Inside each window of a transformer core, the mains coil comes too close to the steel and to the 24 V coil beside it. Please design an insulating shroud that lengthens the surface path to at least 3 mm to the core and 5 mm to the 24 V coil.

Sideways sizes are from the coil's axis; lengths are from the outer face of the mains flange. The copper reaches 21.0 mm. The flange is 1.1 mm thick and ends at 21.8 mm; the core's leg is at 22.23 mm. Beyond the flange's outer face the core is only 0.17 mm away. The divider between the coils also ends at 21.8 mm. It has a groove from 17.5 to 18.1 mm, 2.7 mm deep. The core is 22.2 mm thick. Above and below it, covers close over the coils: at the core's faces their inside is 22.0 mm from the axis and 0.3 mm beyond the flange's outer face, with 0.5° of draft. They snap onto lugs on that face of the flange, which reach from 17.3 to 19.7 mm and begin 5.2 mm past each face of the core.

The shroud goes in before the core and sees 105 °C. Each transformer takes two: 400,000 a year.

Only a film fits a 0.17 mm gap, so this is 0.1 mm polyester, cut on a steel-rule die and folded hot into a channel.

The channel is 17.5 mm wide inside. One flap slides behind the flange and the other into the divider's groove, while the web lies between the flange's edge and the core's leg. The flaps are 2.5 mm deep, which leaves 0.2 mm at the bottom of the groove.

Current creeping to the core must now climb the flange, cross its edge and go down behind the flap: 0.8 + 1.1 + 2.5 = 4.4 mm, or about 4.2 mm with the flange's draft. Without the film it would reach the leg straight from the flange's edge. The flap in the groove blocks the short way over the divider.

The channel is 34 mm long, so it stands 5.9 mm past each face of the core. The flaps' free corners are rounded to 2.2 mm, which keeps them 0.14 mm clear of the covers' lugs.

The model, in CadQuery:

```python
"""Liner. Shrouds the primary in a window, one flap behind the flange and one in the divider's groove:
creepage is at least 4.2 to the core and 6.5 to the secondary.
The origin is at the flaps' free edges, 19.3 from the coil's axis, 8.75 in from the flange's outer face
and halfway through the core's thickness; X points away from the axis"""

import cadquery as cq

BOBBIN_L = 33
FLANGE_T = 1.1
DIVIDER_T = 2.8
GROOVE_W = 0.6
SEC_W = 12.7
SEC_Y = -BOBBIN_L / 2 + FLANGE_T + SEC_W / 2
DIVIDER_Y = SEC_Y + (SEC_W + DIVIDER_T) / 2
LINER_T, LINER_L, LINER_FLAP, LINER_R = 0.1, 34, 2.5, 2.2
LINER_W = BOBBIN_L / 2 - DIVIDER_Y - GROOVE_W / 2

inside = (
    cq.Workplane("XY")
    .box(LINER_FLAP, LINER_W, LINER_L, centered=(False, True, True))
    .edges(">X and |Z")
    .fillet(LINER_T)
)

liner = (
    cq.Workplane("XY")
    .box(LINER_FLAP + LINER_T, LINER_W + 2 * LINER_T, LINER_L, centered=(False, True, True))
    .edges(">X and |Z")
    .fillet(2 * LINER_T)
    .cut(inside)
    .edges("<X and |Y")
    .fillet(LINER_R)
)

result = liner
```
